A small latch lever in a server rail must be pressed back to its rest position after each use. The spring for it sits round the lever's pivot. Datum (mm): pivot centre, y along the lever.
- Pivot shoulder 4 in diameter, under a rivet head 6 across. Between lever and head there is 1.2 of height.
- The lever is 1.5 thick and has a slot at x −1.9 to −0.4, y 15.4 to 18.6. Nothing may come out below it.
- A fixed wall stands at x 4.07, for the spring to bear on.
- The lever is pressed toward −x and swings 4° the other way.
- A finger 17 from the pivot should feel 3 to 10 N.
- 1,500 operations, indoors with occasional condensation, 60,000 springs a year.

Only 1.2 mm of height is free, so a hairpin of one 1.0 mm wire fits where a coil of several turns would not. Stainless 301 spring wire needs no plating.

The bow has a centre-line radius of 2.55 mm and so clears the shoulder by 0.05 mm. Two legs of 16 mm run along the lever. One lies against the wall. The other turns down through a 1.6 mm knee into the slot and ends 2 mm below the wire's centre line. When the wire lies on the lever, that is flush with the lever's underside (0.5 + 1.5 mm), so the hook may be up to 0.3 mm shorter but no longer.

The shape is drawn as fitted, with parallel legs; free, they stand 9.5° further apart. With the 4° swing that makes 13.5°, or 0.236 rad. Bow and legs bend like about 18.7 mm of wire: 185,000 × 0.049 × 0.236 / 18.7 = 114 N mm. At 17 mm that is about 7 N on the finger.

The part in FreeCAD (millimetres):

```python
"""Lever spring, as fitted but not yet turned into place.

The pivot's axis is at x = y = 0, and the wire's centre line at z = 0.
In the rail the spring is turned 3.8 degrees about the pivot, toward the wall:
one leg's end then meets the wall, and the hook stands in the lever's slot.
"""

import math

import FreeCAD as App
import Part
from FreeCAD import Vector

LATCH_WIRE = 1
LATCH_BOW = 2.55
LATCH_LEG = 16
LATCH_KNEE = 1.6
LATCH_HOOK = 2
wire = LATCH_WIRE
r = LATCH_BOW
leg = LATCH_LEG
knee_r = LATCH_KNEE
hook = LATCH_HOOK

bow = Part.Arc(Vector(r, 0, 0), Vector(0, -r, 0), Vector(-r, 0, 0)).toShape()
legs = [
    Part.LineSegment(Vector(r, leg, 0), Vector(r, 0, 0)).toShape(),
    Part.LineSegment(Vector(-r, 0, 0), Vector(-r, leg, 0)).toShape(),
]
knee_end = Vector(-r, leg + knee_r, -knee_r)
knee_mid = Vector(-r, leg + knee_r * math.sqrt(0.5), -knee_r * (1 - math.sqrt(0.5)))
knee = Part.Arc(Vector(-r, leg, 0), knee_mid, knee_end).toShape()
tip = Part.LineSegment(knee_end, Vector(-r, leg + knee_r, -hook)).toShape()
path = Part.Wire([legs[0], bow, legs[1], knee, tip])

profile = Part.Wire([Part.makeCircle(wire / 2, Vector(r, leg, 0), Vector(0, -1, 0))])
spring = path.makePipeShell([profile], True, False, 1)

result = spring
Part.show(result)
```
